- The last turning piece of a robot's wrist: it carries the tool and lets its leads pass.
- Datum: the end of the tool's spigot, on which the tool bears. Depths run back into the wrist.
- Tool side: 62 mm spigot 5 mm high, 50 mm bore, eight M4 threads 8 mm deep and one 4 mm pin hole 6 mm deep on a 56 mm circle.
- Reducer output at 8.5 mm: 64 mm centring bore, twelve M4 threads on a 75 mm circle.
- Round the output stands a fixed ring with a 96.4 mm bore, which ends at 9 mm.
- Gear parts with a 56 mm bore turn much faster between the reducer and a lip seal. The seal, for a 55 mm shaft, sits from 51 to 56 mm.
- Load: 24 kg, 100 mm ahead; 60 N m of peak torque; 620°/s.
- Tools are changed often. 100 a year.

One piece has to hold the tool, centre on the reducer and run in a seal 56 mm further back. It is turned from thick tube in 42CrMo4, because steel suits both the seal's lip and M4 threads that are used often.

A neck of 55 mm outside and 50 mm bore runs back to 58 mm, 2 mm past the seal. It clears the fast gear parts by 0.5 mm all round and keeps leads and grease apart.

The neck's end has a lead-in, 3 mm long at 30° to the axis, down to 51.5 mm, turned smooth and free of burrs. The neck is pushed in from the gears' side, against a lip that is over 1 mm tighter than the shaft. A 0.3 mm chamfer alone leaves the end 54.4 mm across, which folds or cuts the lip, and grease gets out. The lead-in starts at 55 mm, behind the lip, which runs on the full diameter at about 53 mm.

A 64 mm spigot, 3 mm high, centres the flange in the output. The plate between is 100 mm across and 3.5 mm thick. It overlaps the fixed ring's opening by 1.8 mm with a gap of 0.5 mm, which keeps coarse dirt out. Twelve countersunk M4 screws hold it and leave the face free.

Under the tool's threads the metal is 11.5 mm thick; the drill's point goes 10.4 mm deep, so the holes stay closed toward the gears.

CAD program (build123d, mm):

```python
"""Tool flange. z = 0 is the end of the tool's spigot, and Z points toward the tool: depths into the wrist are negative."""

import math
from typing import NamedTuple
from build123d import *

X, Y, Z = Vector(1, 0, 0), Vector(0, 1, 0), Vector(0, 0, 1)
PITCH = {3: 0.5, 4: 0.7, 5: 0.8, 6: 1, 8: 1.25, 10: 1.5, 12: 1.75, 16: 2}  # ISO 261, coarse


class Holes(NamedTuple):
    """A pattern of like holes: their mouths, and the way out of the metal."""
    name: str
    at: list
    up: Vector
    d: float
    depth: float
    kind: str = "drill"  # drill, tap or ream
    blind: bool = False
    sink: float = 0  # countersink diameter
    fine: float = 0  # the pitch of a fine thread

    @property
    def pitch(self):
        return (self.fine or PITCH[self.d]) if self.kind == "tap" else 0

    @property
    def drill(self):
        return self.d - ((0.25 if self.d > 13 else 0.2) if self.kind == "ream" else self.pitch)

    @property
    def drilled(self):
        """Depth of the drill's full diameter."""
        return self.depth + self.blind * (1 if self.kind == "ream" else 2 * self.pitch)


class Cut(NamedTuple):
    """A milled face, seat or pocket: all above its floor goes. cored: how far in from its rim there is metal to remove."""
    name: str
    floor: Sketch
    up: Vector
    height: float
    cored: float = 0
    lead: float = 0  # depth of a round seat's lead-in
    stock: float = 0  # what another cut takes off above its mouth

    @property
    def mouth(self):
        """Middle and radius of a round seat, where it meets the finished face."""
        rim = self.floor.edges()[0]
        return rim.arc_center + self.up * (self.height - self.stock), rim.radius


class Round(NamedTuple):
    """A turned shape along Z: outside and bore as steps (diameter, from, to)."""
    outside: list
    bore: list = []
    edge: float = 0.5  # lead-in chamfer


def facing(at, up):
    across = Y if abs(up.X) > 0.9 else X
    return Plane(origin=at, x_dir=across - up * across.dot(up), z_dir=up)


def stand(at, up, turn=0):
    """The place of a round piece whose own Z points along up."""
    return Location(facing(at, up)) * Rot(0, 0, turn)


def polar(r, degrees):
    return r * math.cos(math.radians(degrees)), r * math.sin(math.radians(degrees))


def ring(at, up, circle, count, start=0):
    """Points on a bolt circle; count may be a list of angles."""
    angles = [360 * k / count for k in range(count)] if isinstance(count, int) else count
    return [facing(at, up).from_local_coords(polar(circle / 2, start + a)) for a in angles]


def outline(corners, plane=Plane.XY, grow=0):
    """A sketch through corners (u, v, radius), counter-clockwise; grow moves its edges outward."""
    points, runs = [Vector(c[0], c[1]) for c in corners], []
    for k, corner in enumerate(points):
        a, b = (corner - points[k - 1]).normalized(), (points[(k + 1) % len(points)] - corner).normalized()
        turn = math.atan2(a.cross(b).Z, a.dot(b))
        out, left = (a + b).normalized().cross(Z), math.copysign(1, turn)
        corner, r = corner + out * grow / math.cos(turn / 2), max(corners[k][2] + left * grow, 0) * bool(corners[k][2])
        leg = r * abs(math.tan(turn / 2))
        runs.append([corner - a * leg, corner - out * left * r * (1 / math.cos(turn / 2) - 1), corner + b * leg] if r else [corner])
    with BuildSketch(plane) as sketch:
        with BuildLine():
            for run, following in zip(runs, runs[1:] + runs[:1]):
                if len(run) > 1:
                    ThreePointArc(*run)
                if (following[0] - run[-1]).length > 1e-6:
                    Line(run[-1], following[0])
        make_face()
    return sketch.sketch


def tapped(name, at, up, size, depth, blind=True, fine=0):
    return Holes(name, at, up, size, depth, "tap", blind, fine=fine)


def passing(name, at, up, size, depth, sunk=False):
    """Clearance holes to ISO 273, countersunk for ISO 10642 if sunk."""
    return Holes(name, at, up, {3: 3.4, 4: 4.5, 5: 5.5, 6: 6.6, 8: 9, 10: 11, 12: 13.5, 16: 18}[size], depth, sink=sunk * round(2.24 * size + 0.05, 1))


FIT = 0.04
LEAD_ANGLE = 30
J6_OUT_CIRCLE = 75
TOOL_FLANGE = Round([(55, -58, -11.5), (64 - FIT, -11.5, -8.5), (100, -8.5, -5), (62 - FIT, -5, 0)], [(50, -58, 0)], 0.3)
SEAL_LEAD = 3  # length of the lead-in on the neck's end, which opens the seal's lip: smooth, without burrs
TOOL_CIRCLE = 56
TOOL_TAPS = tapped("tool screws", ring((0, 0, 0), Z, TOOL_CIRCLE, 8, 22.5), Z, 4, 8)
TOOL_PIN = Holes("tool pin", ring((0, 0, 0), Z, TOOL_CIRCLE, [90]), Z, 4, 6, "ream", True)
J6_OUT = passing("J6 output screws", ring((0, 0, -5), Z, J6_OUT_CIRCLE, 12), Z, 4, 3.5, True)


def spin(points, plane=Plane.XY, mode=Mode.ADD):
    """Revolves corners (r, z) or (r, z, radius) about the plane's normal."""
    section = Plane(plane.origin, plane.x_dir, -plane.y_dir)
    revolve(outline([(*p, 0)[:3] for p in points], section), Axis(plane.origin, plane.z_dir), mode=mode)


def contour(steps, edge, way):
    """Corners (r, z) along the steps of an outside (way 1) or a bore (way -1), each proud corner chamfered."""
    points = []
    for k, (d, z0, z1) in enumerate(steps):
        for z, near, into in ((z0, k - 1, 1), (z1, k + 1, -1)):
            drop = way * (d - steps[near][0]) / 2 if 0 <= near < len(steps) else math.inf
            groove = 0 < near < len(steps) - 1 and all(way * (steps[n][0] - steps[near][0]) > 0 for n in (near - 1, near + 1))
            corner = [(d / 2 - way * edge, z), (d / 2, z + into * edge)][::into] if drop > edge + 0.4 and not groove else [(d / 2, z)]
            points += corner
    return points


def turned(shape):
    ends = [(0, shape.outside[0][1]), (0, shape.outside[-1][2])]
    spin(contour(shape.outside, shape.edge, 1) + (contour(shape.bore, shape.edge, -1) or ends)[::-1])


def machined(*features):
    for f in features:
        if isinstance(f, Cut):
            extrude(f.floor, f.height, dir=f.up, mode=Mode.SUBTRACT)
            if f.lead:
                (at, r), slope = f.mouth, math.tan(math.radians(LEAD_ANGLE))
                spin([(0, -f.lead - 1), (r - slope, -f.lead - 1), (r + f.lead * slope, 0), (0, 0)], facing(at, f.up), Mode.SUBTRACT)
            continue
        r, core = f.d / 2, f.drill / 2
        mouth = [(f.sink / 2, 0), (r, r - f.sink / 2)] if f.sink else [(r, 0)]
        point = [(core, -f.depth), (core, -f.drilled)] * (f.blind and core < r) + [(0, -f.drilled - f.blind * core * math.tan(math.radians(31)))]
        tool = Solid.revolve(Face(Wire.make_polygon([(u, 0, v) for u, v in [(0, 0), *mouth, (r, -f.depth), *point]])), 360, Axis.Z)
        add([tool.moved(stand(p, f.up)) for p in f.at], mode=Mode.SUBTRACT)


with BuildPart() as flange:
    turned(TOOL_FLANGE)
    (neck_d, neck_end), slope = TOOL_FLANGE.outside[0][:2], math.tan(math.radians(LEAD_ANGLE))
    spin([(neck_d / 2 - (SEAL_LEAD + 1) * slope, neck_end - 1), (neck_d / 2 + slope, neck_end - 1), (neck_d / 2 + slope, neck_end + SEAL_LEAD + 1)], mode=Mode.SUBTRACT)  # the lead-in
    machined(TOOL_TAPS, TOOL_PIN, J6_OUT)

result = flange.part
```
